A toothed belt in a robot's elbow runs behind a flat plate. The plate has a window through which a fitter guides the belt and feels its tension. Design what closes it.

- Window: 36 x 72 mm, corners R 6. Its centre is the datum.
- Two M4 threads in the plate lie on the long centre line, 42 mm either side of the datum.
- One long side has 23 mm of room from the centre line, up to a sliding motor mount; the other has 24.7, up to a tube's flange.
- No load but a hand's push. Spatter and grinding dust outside.
- It comes off whenever the belt is set.
- 300 a year.

It only has to cover a hole and come off easily, so it is a flat plate: 2 mm 6061, laser-cut, tumbled and painted.

It measures 44 by 96 mm. On the long sides that laps the window by 4 mm and stays 1 mm clear of the motor mount at the end of its travel. At the ends it laps by 12 mm, which takes in the two screws, with 6 mm from each hole's centre to the edge.

The holes are 4.5 mm for M4, and the corners are R 6. Since both screws lie on the centre line, it fits either way round.

The part in FreeCAD (millimetres):

```python
"""Belt hatch. The window's centre lies at X = -58, Y = 0, and its long side runs along Y. The origin is the motor's axis at mid-travel, on the plate's outer face."""

import FreeCAD as App
import Part
from FreeCAD import Vector

CLEAR = {3: 3.4, 4: 4.5, 5: 5.5, 6: 6.6, 8: 9, 10: 11, 12: 13.5, 16: 17.5}

HATCH_U, HATCH_L, HATCH_W, HATCH_T = -58, 36, 72, 2  # a window between the pulleys, to guide the belt and feel its tension
HATCH_SCREWS = [(HATCH_U, side * (HATCH_W / 2 + 6)) for side in (1, -1)]


def hatch(u=0, v=0):
    plate = Part.makeBox(HATCH_L + 2 * u, HATCH_W + 2 * v, HATCH_T,
                         Vector(HATCH_U - HATCH_L / 2 - u, -HATCH_W / 2 - v, 0))
    corners = [e for e in plate.Edges if e.BoundBox.ZLength > HATCH_T / 2]
    return plate.makeFillet(6, corners)


part = hatch(4, 12)
for x, y in HATCH_SCREWS:
    part = part.cut(Part.makeCylinder(CLEAR[4] / 2, HATCH_T + 2, Vector(x, y, -1)))

result = part
Part.show(result)
```
